- Closes the back of a fibre plug, backs its ferrule spring and anchors the cable. Datum: nose tip x = 0, x rearward; mm.
- Housing: cavity 7.3 × 3.3 at x 5.2, widening 0.5° a side to its end at x 24.5, where the outline is 11.6 × 7.2. A round bore for the spring runs through it on the plug's axis, Ø4.5 at x 9.9 and widening likewise to the same end. Side windows 2.7 high, x 11.5 to 13, rear faces raked back 15°.
- Spring: Ø4.3, bore 3.2, seat at x 21, 8.8 to 10.9 N. It is already in place when this part is pushed in.
- Spacer: 6.9 wide, to be stopped at x 11.8.
- Cable: Ø2.0 jacket must slide right through before assembly. Its yarn is crimped under a sleeve of Ø4.2 bore, x 28 to 32.5.
- Loads: 60 N pull in all; 20 N sideways at x 38.
- Dry air to 70 °C; 160,000 a year.

Assembly has to be one push against a live spring, so I use two snap arms, moulded with the rest in 30% glass-filled PBT.

The arms are 1 mm thick and 3.2 mm high, nearly filling the cavity, which keeps the part from rocking. Snapping in bends each by about 0.48 mm over 8 mm: 1.5 × 1 × 0.48 / 8² = 1.1% strain. The tips are thinned inside to clear the spring, and they also stop the spacer.

Each hook carries 30 N. The load sits off the arm's middle and would bend it inwards; about 4.5 N outwards holds it. The 15° rake gives 8 N.

A spigot in the cavity's mouth takes the side force, while the arms hold against its moment. The flange stands 0.3 mm off the housing, which gives the hooks overtravel to drop in.

The post is 4.2 mm across with a 2.4 mm bore and four grooves for the yarn. At its front groove 20 N sideways makes 39 MPa.

CAD program (FreeCAD, mm):

```python
"""Spring push."""

from math import radians, sqrt, tan

import FreeCAD as App
import Part
from FreeCAD import Vector

DRAFT = 0.5
PLAY = 0.1  # where pieces slip together
HOUSING_END = 24.5
FLANGE = (11.6, 7.2)
ROOM = (7.3, 3.3)
SPACER_END = 10.4
FLOAT = 1.4
SEAT_X = 21
MAIN_D = 4.3
MAIN_WIRE = 0.55
ARM_X, ARM_Y, ARM_T, ARM_H = SPACER_END + FLOAT, ROOM[0] / 2, 1, 3.2
HOOK_X = 13
HOOK_Y = 4.2
HOOK_H = 2.4
RAKE = 15
SNAP_GAP = 0.3  # overtravel that lets the hooks drop in
PUSH_KNEE, PUSH_END, PUSH_REAR = 25.6, 26.5, (9, 7)
POST_END, POST_D, POST_BORE, POST_GROOVES = 32.5, 4.2, 2.4, 4  # the bore slides back over the leg's jacket

O, X, Y, Z = Vector(0, 0, 0), Vector(1, 0, 0), Vector(0, 1, 0), Vector(0, 0, 1)


def outline(points, z=0):
    """The flat face inside these points, at height z."""
    corners = [Vector(x, y, z) for x, y in points]
    return Part.Face(Part.makePolygon(corners + corners[:1]))


def plate(points, height):
    """A plate of this outline, half above and half below the XY plane."""
    return outline(points, -height / 2).extrude(Vector(0, 0, height))


def arched(x, w, h, bow=1):
    """The plug's section at x: flat above and below, with bowed sides."""
    r = 0.6
    bow_r = (bow**2 + (h / 2) ** 2) / (2 * bow)
    bow_y = w / 2 - bow_r

    # the rounded corner touches the flat at a and the bow at c
    z = h / 2 - r
    center = Vector(x, bow_y + sqrt((bow_r - r) ** 2 - z**2), z)
    out = (center - Vector(x, bow_y, 0)).normalize()
    a = center + Z * r
    b = center + (out + Z).normalize() * r
    c = center + out * r
    a2, b2, c2 = [Vector(p.x, p.y, -p.z) for p in (a, b, c)]

    half = [
        Part.LineSegment(Vector(x, -a.y, a.z), a).toShape(),
        Part.Arc(a, b, c).toShape(),
        Part.Arc(c, Vector(x, w / 2, 0), c2).toShape(),
        Part.Arc(c2, b2, a2).toShape(),
    ]
    return Part.Wire(half + [edge.rotated(O, X, 180) for edge in half])


def raked(y):
    """A point on the face where a hook bears in its window. It leans back, so that a pull draws the hook further in."""
    return HOOK_X + (y - ARM_Y) * tan(radians(RAKE)), y


def post_outline(start):
    """Half of the crimp post, grooved to grip the cable's yarn."""
    half = outline([(start, 0), (POST_END, 0), (POST_END, POST_D / 2), (start, POST_D / 2)])
    grooves = [
        Part.Face(Part.Wire(Part.makeCircle(0.35, Vector(POST_END - 1 - k, POST_D / 2 + 0.2, 0))))
        for k in range(POST_GROOVES)
    ]
    return half.cut(grooves).Faces[0]


face, inner = HOUSING_END + SNAP_GAP, ARM_Y - ARM_T

flange = Part.Face(arched(face, *FLANGE)).extrude(Vector(PUSH_KNEE - face, 0, 0))
rear = Part.makeLoft([arched(PUSH_KNEE, *FLANGE), arched(PUSH_END, *PUSH_REAR)], True)

# spigot, widening towards the flange, with rounded corners
spigot_r = 0.2
spigot_y, spigot_z = (ROOM[0] + PLAY) / 2, (ROOM[1] + PLAY) / 2
corner_y, corner_z = spigot_y - spigot_r, spigot_z - spigot_r
grow = (face - SEAT_X) * tan(radians(DRAFT))


def widening(half):
    """The spigot's outline, from this half width at the seat."""
    return [(SEAT_X, -half), (face, -half - grow), (face, half + grow), (SEAT_X, half)]


corner = outline(
    [(SEAT_X, corner_y), (face, corner_y), (face, spigot_y + grow), (SEAT_X, spigot_y)],
    corner_z,
).revolve(Vector(SEAT_X, corner_y, corner_z), X, 90)
corners = [corner, corner.mirror(O, Y)]
corners += [c.mirror(O, Z) for c in corners]
spigot = plate(widening(spigot_y), 2 * corner_z)
spigot = spigot.multiFuse(
    [plate(widening(spigot_z), 2 * corner_y).rotated(O, X, 90)] + corners
).removeSplitter()

# spring seat
seat = Part.makeCylinder(MAIN_D / 2 + PLAY, face - SEAT_X, Vector(SEAT_X, 0, 0), X)

# arms, as high as the housing's room, so that they steady the push; bent in, their tips clear the spring
arm = plate(
    [
        (ARM_X, ARM_Y),
        (ARM_X, inner + 0.25),
        (HOOK_X + 0.5, inner),
        (SEAT_X - 0.4, inner),
        (SEAT_X, inner - 0.2),
        (SEAT_X, ARM_Y),
    ],
    ARM_H,
)

# hooks
hook = plate([(ARM_X, ARM_Y), raked(ARM_Y), raked(HOOK_Y), (HOOK_X - 0.2, HOOK_Y)], HOOK_H)

post = post_outline(PUSH_END).revolve(O, X, 360)

push = flange.multiFuse(
    [rear, spigot, seat, arm, arm.mirror(O, Y), hook, hook.mirror(O, Y), post]
).removeSplitter()

rings = [
    e for e in push.Edges
    if isinstance(e.Curve, Part.Circle) and abs(e.Curve.Radius - POST_D / 2) < 0.01
]
push = push.makeFillet(0.25, [min(rings, key=lambda e: e.Curve.Center.x)])
tip = max(push.Faces, key=lambda f: f.CenterOfMass.x)
push = push.makeChamfer(0.2, tip.Edges)

# the fibres pass here, through a funnel as wide as the spring's bore
bore = outline([
    (SEAT_X, 0),
    (POST_END, 0),
    (POST_END, POST_BORE / 2),
    (SEAT_X + 2, POST_BORE / 2 + 0.09),
    (SEAT_X, MAIN_D / 2 - MAIN_WIRE),
]).revolve(O, X, 360)

result = push.cut(bore)
Part.show(result)
```
